- Case of a small magnetic switch that slides in a channel on an air cylinder.
- Datum: the channel's floor, heights upward. The channel is 7.2 mm wide up to 0.45, narrows to 5.6 at 1.85, and ends at 2.6; it is 25.4 long.
- The fitter locks the switch with an M2 x 4 screw, which works in a brass insert 3.0 across and 2.5 long and pushes on the floor.
- Board: 15.4 x 3.7 x 0.8, with parts up to 1.2 high on both faces. The sensor faces the floor. A light on the upper face, 3.0 from the front end and 0.8 left of the middle (seen from the rear), must be seen.
- Cord 2.8 mm, leaving upward; it gets pulled.
- Oil mist, 50 °C. The inside will be filled with resin.
- 2,000 a year.

Resin will close the inside, so the case can stay open at its base. That makes a simple nylon moulding with 1° of draft in the hollow.

It is 22.3 mm long and 4.2 high, or 9.4 with the cord's boot. The dovetail foot, 6.8 wide, narrows to 5.2, which leaves 0.2 a side in the channel.

The board goes in from below and stops against two narrow ledges. Its underside parts end 0.15 inside the base, so the sensor sits as low as it can. The roof is 0.7 thick, with a window of about 2.3 x 1.3 over the light.

The cord leaves through a boot at 45°, on a gusset. Its 3.2 way is drilled after moulding, since it slants to the mould's pull; resin fills the gap round the cord.

At the rear the roof steps down to 3.1. The insert sits in the base there, under a 0.6 shoulder that takes the screw's thrust. Its hole is 2.8, and the insert goes in hot, so that the nylon grips it. In a hole of 3.0, the insert's own size, nothing would keep the insert from dropping out or turning with the screw.

CAD program (CadQuery, mm):

```python
"""Switch housing. x runs across, y up from its base, z back from its front end. Locked, the base stands 0.3 above the channel's floor."""

from math import cos, radians, sin
import cadquery as cq

M2_D = 2.0
EDGE = 0.3
SWITCH_L, SWITCH_W, SWITCH_H = 22.3, 5.1, 4.2
DOVETAIL = [(3.4, 0.5), (2.6, 1.9)]  # the flank that the screw jacks against the channel's side
TAB_AT = 17.2
TAB_H = 3.1
JACK_AT = 19.7
INSERT_HOLE_D = 2.8  # 0.2 under the insert, which goes in hot
INSERT_L = 2.5
BOOT_D, BOOT_AT, BOOT_L, BOOT_ANGLE = 4.4, 9.6, 5.2, 45
SWITCH_WALL, SWITCH_DRAFT, WINDOW = 0.7, 1, (2.4, 1.4)
CORD_WAY_D, CORD_WAY_L = 3.2, 7.8  # the jacket runs through the whole boot, and resin fills the way round it
BOARD_L, BOARD_W, BOARD_T, BOARD_UP, BOARD_AT = 15.4, 3.7, 0.8, 1.35, 0.9
BOARD_PLAY, LEDGE, RESIN_WAY = 0.35, 0.25, 0.3
BOARD_PARTS = {
    "D1": (3.0, -0.8, 1, 2.0, 1.1, 0.9),  # amber LED
    "D4": (3.0, 0.8, 1, 2.0, 1.1, 1.2),  # surge clamp across the supply
    "J1": (7.0, 0.0, 1, 3.6, 3.0, 1.2),  # pads for the cord
    "D2": (10.1, 0.7, 1, 2.7, 1.5, 0.9),  # series diode, against swapped leads
    "F1": (13.4, -0.65, 1, 2.4, 1.5, 1.1),  # PTC in the output, against a short
    "D3": (13.0, 1.0, 1, 2.0, 1.1, 1.2),  # clamp across the transistor, against a coil's kick
    "U1": (2.5, 0.0, -1, 2.8, 3.1, 1.2),  # unipolar Hall chip, facing the tube
    "C1": (6.3, 0.45, -1, 1.3, 0.7, 0.6),  # its capacitor
    "R1": (6.6, -0.8, -1, 2.0, 1.1, 0.6),  # resistor for gate and LED
    "R2": (8.7, 0.0, -1, 0.7, 1.3, 0.5),  # gate pull-up
    "D5": (9.9, 0.0, -1, 1.1, 2.0, 1.2),  # gate clamp
    "Q1": (12.55, 0.0, -1, 2.8, 3.1, 1.2),  # P-channel transistor of the sourcing (PNP) output
}


def mirrored(half):
    """A symmetric outline from the points of its right half."""
    return [*half, *((-x, y) for x, y in reversed(half))]


SWITCH_BASE = cq.Plane(origin=(0, 0, 0), xDir=(0, 0, 1), normal=(0, 1, 0))
BOOT_WAY = cq.Vector(0, sin(radians(BOOT_ANGLE)), cos(radians(BOOT_ANGLE)))
BOOT_ROOT = cq.Vector(0, SWITCH_H, BOOT_AT)
BOOT_END = cq.Plane(origin=BOOT_ROOT + BOOT_WAY * BOOT_L, xDir=(1, 0, 0), normal=BOOT_WAY)


def make_pocket(center, length, width, radius, height):
    """A rounded pocket with draft, up from the base."""
    outline = cq.Sketch().push([center]).rect(length, width).reset().vertices().fillet(radius)
    return cq.Workplane(SWITCH_BASE).placeSketch(outline).extrude(height, taper=SWITCH_DRAFT)


def make_switch_room():
    """The hollow of the housing: the board stops on two ledges, and the LED shines through a window."""
    middle = (BOARD_AT + BOARD_L / 2 + RESIN_WAY / 2, 0)
    along, across = BOARD_PARTS["D1"][:2]
    board = make_pocket(middle, BOARD_L + RESIN_WAY + BOARD_PLAY, BOARD_W + BOARD_PLAY, EDGE, BOARD_UP + BOARD_T)
    above = make_pocket(middle, BOARD_L + RESIN_WAY + 0.15, BOARD_W - 2 * LEDGE + 0.15, 2 * EDGE, SWITCH_H - SWITCH_WALL)
    window = make_pocket((BOARD_AT + along, across), *WINDOW, EDGE, SWITCH_H)
    return board.union(above).union(window)


def make_switch_outside():
    section = mirrored([(DOVETAIL[0][0], 0), *DOVETAIL, (SWITCH_W / 2, SWITCH_H)])
    body = cq.Workplane("XY").polyline(section).close().extrude(SWITCH_L)
    # Side view: ends with draft, and the step down to the screw's tab
    side = (
        cq.Workplane("ZY")
        .polyline([(0, 0), (SWITCH_L, 0), (SWITCH_L - 0.1, TAB_H), (TAB_AT + 0.1, TAB_H), (TAB_AT, SWITCH_H), (0.1, SWITCH_H)])
        .close()
        .extrude(SWITCH_W, both=True)
    )
    # The cord's boot, on a gusset that runs down to the roof
    above_roof = (
        cq.Workplane(SWITCH_BASE)
        .workplane(offset=SWITCH_H - 0.2)
        .rect(4 * SWITCH_L, 4 * SWITCH_L)
        .extrude(SWITCH_L)
    )
    boot = (
        cq.Workplane(BOOT_END)
        .moveTo(BOOT_D / 2, 0)
        .threePointArc((0, BOOT_D / 2), (-BOOT_D / 2, 0))
        .lineTo(-BOOT_D / 2 - 0.15, -BOOT_L - 0.5)
        .lineTo(BOOT_D / 2 + 0.15, -BOOT_L - 0.5)
        .close()
        .extrude(-2 * BOOT_L)
        .intersect(above_roof)
    )
    return body.intersect(side).union(boot)


def make_switch_moulding():
    return (
        make_switch_outside()
        .cut(make_switch_room())
        .copyWorkplane(cq.Workplane("XZ", origin=(0, 0, JACK_AT)))
        .pushPoints([(0, 0)])
        .cboreHole(M2_D + 0.2, INSERT_HOLE_D, INSERT_L)
    )


housing = (
    make_switch_moulding()
    .copyWorkplane(cq.Workplane(BOOT_END))
    .pushPoints([(0, 0)])
    .hole(CORD_WAY_D, CORD_WAY_L)
)

result = housing
```
